The rotor hood of a desilting crawler hangs from a lifting frame, and this part is its main bolting face. It stands upright on the hood's flat top, which is the datum for heights, and is welded there and to two side plates whose inner faces are 235 mm apart. Its rear face meets the lifting frame, which has three M12 threads in a row, 59 mm above the hood's top: one on the centreline and one 78 mm to each side. If the hood sticks in sludge, the lift pulls with 6 kN along a vertical line 53 mm behind that face. It works in abrasive, silty water; 50 are made each year.

The stuck hood is the worst case: 6 kN at 53 mm bends this face with 318 N m. I size it to bear that alone, though the side plates will share it.

The plate fills the 235 mm between them. Its bolt holes leave 194.5 mm. At 8 mm thick the stress there is 318,000 / (194.5 × 8² / 6) = 153 MPa, under 304's yield of 210 MPa. At 6 mm it would be 272 MPa, and the face would bend. Stainless 304 matches the hood for welding and doesn't rust where sludge scours off its paint.

It is 78 mm high, which leaves 19 mm above the bolts' axis. The three holes are 13.5 mm, so M12 bolts go in although the hood has moved a little in welding. Shear is 2 kN a bolt. A rectangle with three holes is a single laser cut.

CAD program (CadQuery, mm):

```python
"""Cleat front. z is measured from the crawler's ground, so the hood's top lies at z = 253; the rear face lies on y = 0."""

import cadquery as cq

CLEAR = {3: 3.4, 4: 4.5, 5: 5.5, 6: 6.6, 8: 9, 10: 11, 12: 13.5, 16: 17.5}  # ISO 273 medium
SHIM_T = 1.5
ARM_X = 116
CARRIER_T = 8
HOOD_Z = (40, 253)
CLEAT_X = ARM_X + SHIM_T
CLEAT_TOP = 335
CLEAT_BOLTS = 78
CLEAT_BOLT_Z = 312

front = (
    cq.Workplane("XY", origin=(0, 0, HOOD_Z[1]))
    .box(2 * CLEAT_X, CARRIER_T, CLEAT_TOP - 4 - HOOD_Z[1], centered=(True, False, False))
)
bolts = (
    cq.Workplane("XZ")
    .pushPoints([(k * CLEAT_BOLTS, CLEAT_BOLT_Z) for k in (-1, 0, 1)])
    .circle(CLEAR[12] / 2)
    .extrude(-CARRIER_T)
)

result = front.cut(bolts)
```
